Three copper switch blades must turn together through 40 degrees, driven from one end only. They will be held in a moulded plastic crossbar, which is too weak to pass the torque along by itself. I need the core that does.

Measure from the driven end. A 5 mm steel fork with a 10.2 mm square hole takes up the first 5 mm. The blades' middles are at 41, 89 and 137 mm, and each has a 16 mm square window with corners of 5 mm radius; keep 3 mm of plastic all round in it, as the blades are at 600 V to each other. The plastic runs from 14 to 164 mm and has 20 mm round journals at its ends. The mould must be able to grip the core outside the plastic at both ends. Peak spring torque is 5.6 N m, and the blade tips are 49 mm from the axis. 4,000 a year.

A square bar keys itself to the fork and to the plastic without any machining, so I saw it from 10 mm bright bar in S355 and leave it plain. It is zinc plated together with the fork.

Ten millimetres fills the fork's hole with 0.1 mm a side and leaves exactly 3 mm of plastic on its flats in the blades' windows. Over its sharp corners the windows' 5 mm radius leaves only 5 - 2.83 = 2.2 mm, which is 0.8 mm too little. I therefore ask the blades' designer to cut the windows with corners of 3 mm radius, and no crossbar may be moulded until they are. Their centres lie 8 - 3 = 5 mm from the axis each way, right on the bar's corners, so they leave 3 mm there too and the bar can stay plain. Its diagonal is 14.1 mm, so the 20 mm journals keep almost 3 mm of plastic over the corners.

Twist decides whether the blades part together. If the farthest blade took all 5.6 N m, the 134.5 mm between it and the fork would twist by 0.4 degrees, or 0.33 mm at the blade's tip. The shear stress is 5,600 / (0.208 x 10³) = 27 MPa.

At 170 mm long, the bar stands 14 mm out of the plastic at the fork and 6 mm at the other end, which gives the mould its grip.

The model, in FreeCAD, shows the bar alone:

```python
"""Spine, along z. The driven end, from which the brief measures, is at z = 33."""

import FreeCAD as App
import Part
from FreeCAD import Vector

POLE_PITCH = 48
FIRST_POLE = 74
POLES = [FIRST_POLE + i * POLE_PITCH for i in range(3)]
CASE_X = POLES[1]
CASE_WIDTH = 148
SPINE = 10
FORK_X = 33

SPINE_END = CASE_X + CASE_WIDTH / 2 + 7

result = Part.makeBox(SPINE, SPINE, SPINE_END - FORK_X, Vector(-SPINE / 2, -SPINE / 2, FORK_X))
Part.show(result)
```
